This is the fixed pivot of a lever that drives a shock absorber each time a breaker closes. It stands on the rear face of a 6 mm steel plate that has a 10 mm reamed hole, and only the plate's front is free for holding it. The lever swings 15° on a hardened bush, 10 mm in bore and 20 mm long, which must sit 4.1 to 24.1 mm behind the plate. The lever's roller and the absorber push against each other with about 3 kN, but 8 mm apart along the pivot, so the lever tries to tilt with 24 N m. Indoors, greased for life, 2,000 a year.

The forces on the lever nearly cancel; what is left is the tilt of 3 kN × 8 mm = 24 N m. The pivot must therefore stand rigidly square to a thin plate.

A 20 mm collar, 4 mm thick, lies on the plate. A 9.98 mm spigot centres it in the reamed hole and ends 0.5 mm short of the front face, so that a nut on the M8 thread beyond clamps the plate and not the spigot. An M8 washer goes under the nut, which alone would hardly cover the rim of the 10 mm hole. Washer and nut are 1.6 + 6.8 = 8.4 mm high, but the thread as drawn stands only 8 mm out of the plate and ends inside the nut; it must stand out 10 mm. On the collar's 10 mm radius the tilt asks 2.4 kN of clamping before the collar tips over its edge, but 24,000 × 236 / 736 = 7.7 kN to keep its whole ring, 10 mm inside and 20 mm outside, down on the plate. M8 in cold-drawn C45 gives about 10 kN at 16 N m, so the nut is tightened with a torque wrench.

The 9.95 mm journal carries the bush over its full length, with a circlip groove behind it. At the collar the bending stress is about 24,000 / 97 = 250 MPa, so I take C45 bar rather than a free-cutting steel. It is turned and zinc plated.

The model, in build123d:

```python
"""Damper pivot. Its spigot stands in a reamed hole of the rear plate, and a nut draws its collar down. z runs toward the front; the plate lies from z = -82, its rear face, to z = -76."""

import math
from build123d import *

PLATE, GAP = 6, 70
REAR, REAR_BACK = -PLATE - GAP, -2 * PLATE - GAP
SLIP = 0.02
RUN = 0.05
CIRCLIPS = {10: (1, 3.3, 1.8, 1.5, 9.6), 12: (1, 3.3, 1.8, 1.7, 11.5), 20: (1.2, 4, 2.6, 2, 19), 22: (1.2, 4.2, 2.8, 2, 21), 25: (1.2, 4.4, 3, 2, 23.9)}  # DIN 471: thickness, lug, back, hole, groove
PIVOT_D = 10
DAMPER_BUSH, DAMPER_COLLAR, DAMPER_THREAD = (PIVOT_D, 15, 20), 4, (8, 11)  # the long bush takes the moment of the overhung roller
DAMPER_BUSH_H = REAR_BACK - DAMPER_COLLAR - 0.1 - DAMPER_BUSH[2]
CUT = Mode.SUBTRACT


def profile(*points):
    """Half section (radius, z) to revolve."""
    with BuildSketch(Plane.XZ) as half:
        with BuildLine():
            Polyline(*points, close=True)
        make_face()
    return half.sketch


def stepped(start, *steps, bore=0, edge=0.5):
    """Half section of a turned piece: from z = start, (diameter, to z) for each step; both ends chamfered."""
    rise = math.copysign(edge, steps[-1][1] - start)
    points, z = [], start
    for d, end in steps:
        points += [(d / 2, z), (d / 2, end)]
        z = end
    if edge:
        points = [(points[0][0] - edge, start), (points[0][0], start + rise), *points[1:-1], (points[-1][0], z - rise), (points[-1][0] - edge, z)]
    return profile((bore / 2, start), *points, (bore / 2, z))


def groove(d, width, middle):
    """Groove round z, down to diameter d."""
    revolve(stepped(middle - width / 2, (d + 12, middle + width / 2), bore=d, edge=0), Axis.Z, mode=CUT)


def circlip_groove(size, face):
    """For a circlip that bears on the rear side of the face at that height."""
    groove(CIRCLIPS[size][4], CIRCLIPS[size][0] + 0.1, face - CIRCLIPS[size][0] / 2 - 0.05)


(d, length), collar = DAMPER_THREAD, REAR_BACK - DAMPER_COLLAR
with BuildPart() as pivot:
    revolve(stepped(REAR + length, (d, REAR - 0.5), (PIVOT_D - SLIP, REAR_BACK), (20, collar), (PIVOT_D - RUN, DAMPER_BUSH_H - 2.6)), Axis.Z)
    circlip_groove(PIVOT_D, DAMPER_BUSH_H - 0.1)

result = pivot.part
```
